Under the root of each moulded nylon drone arm runs an open groove, 7.2 mm wide, with a 7 mm carbon tube glued in it. The power lead goes through the tube. I want a small piece that shuts the groove near the tube's inner end.

Take the closing point on the arm's underside as datum. The tube's lowest line lies 1.0 mm inside the groove there, and the hub plate's edge is 11 mm inboard. The arm is flat enough to treat as a plane. There is no load beyond vibration and an occasional brush with grass, in dry weather. It stays on for the arm's life. Quantity: 18,000 a year.

With no real load, the piece only has to cover the groove, find its place and hold by glue. A 12 mm round button overlaps the 7.2 mm groove by 2.4 mm on each side, which is the bonding face, and stays 5 mm clear of the hub plate.

Two ribs across its face, 7.1 mm wide, drop into the groove and keep the button centred while the glue sets. They are 0.8 mm high, 0.2 mm less than the space under the tube, so they clear it and the rim seats on the arm.

The outside is a dome 3.3 mm high with a 0.6 mm upright edge, so grass slides off. It is moulded in PA6-GF30, the arm's own family, so one adhesive suits both faces. The mould parts at the rim.

The part in CadQuery (millimetres):

```python
"""Lead keeper. The button under the arm's root shuts the groove under the rod and its lead; its two ribs locate it."""

import math

import cadquery as cq

DRAFT = 0.75
KEEPER_D = 12
KEEPER_H = 3.3
KEEPER_RIB = (1.2, 7.1, 0.8)


def dome(diameter, height, land=0.6):
    """A low dome that hangs under z = 0."""
    rim = diameter / 2 - 0.05
    rise = height - land
    radius = (rim**2 + rise**2) / (2 * rise)
    half = math.asin(rim / radius) / 2
    middle = (radius * math.sin(half), -height + radius * (1 - math.cos(half)))
    return (
        cq.Workplane("XZ")
        .moveTo(0, -height)
        .lineTo(0, 0)
        .lineTo(diameter / 2, 0)
        .lineTo(rim, -land)
        .threePointArc(middle, (0, -height))
        .close()
        .revolve(360, (0, 0, 0), (0, 1, 0))
    )


ribs = (
    cq.Workplane("XY")
    .pushPoints([(-KEEPER_D / 4, 0), (KEEPER_D / 4, 0)])
    .rect(*KEEPER_RIB[:2])
    .extrude(KEEPER_RIB[2], taper=DRAFT)
)
keeper = dome(KEEPER_D, KEEPER_H).union(ribs)

result = keeper
```
